Seal for the foot of an electrical socket on a motor case, 10,000 a year.

From the socket's centre: the foot is 25 square with R2.5 corners and stands on a flat seat. Four M2.5 screws hold it, at 20 mm pitch both ways, in blind holes. The leads pass through a plastic bush in the middle. The bush has a flange 18.6 across and 0.5 thick, which lies on the seat under the foot and must be shut in there, but must not keep the foot off the seal.

Coolant and cutting oil reach the joint from outside. The case gets to about 110 °C.

Oil and 110 °C for years point to FKM. The shape is flat, so one stroke of a steel-rule die cuts outline and holes from sheet.

The thickness follows from the bush. Its flange takes 0.5, so the squeezed gasket must stay thicker than that. Sheet of 0.8, drawn down to 0.6, is squeezed by a quarter and leaves the flange 0.1 of play: shut in, but not carrying the foot.

The outline is the foot's own, so nothing sticks out. The bore is 19.0 and clears the flange by 0.2 all round. That leaves 3 mm of rubber between bore and edge in the middle of each side. The screw holes are 2.6, close round the M2.5 screws, and more than 3 mm of rubber lies between each of them and the bore.

The part in CadQuery (millimetres):

```python
"""Socket gasket. Under a socket's foot."""

import cadquery as cq

FOOT = 25
FOOT_R = 2.5
FOOT_PITCH = 20
BUSH_D = 18.6
GASKET_T = 0.8
GASKET_BORE = BUSH_D + 0.4
GASKET_HOLE = 2.6
FOOT_HOLES = [(i * FOOT_PITCH / 2, j * FOOT_PITCH / 2) for i in (-1, 1) for j in (-1, 1)]

result = (
    cq.Workplane("XY")
    .rect(FOOT, FOOT)
    .extrude(GASKET_T)
    .edges("|Z")
    .fillet(FOOT_R)
    .cut(cq.Workplane("XY").circle(GASKET_BORE / 2).extrude(GASKET_T))
    .cut(cq.Workplane("XY").pushPoints(FOOT_HOLES).circle(GASKET_HOLE / 2).extrude(GASKET_T))
)
```
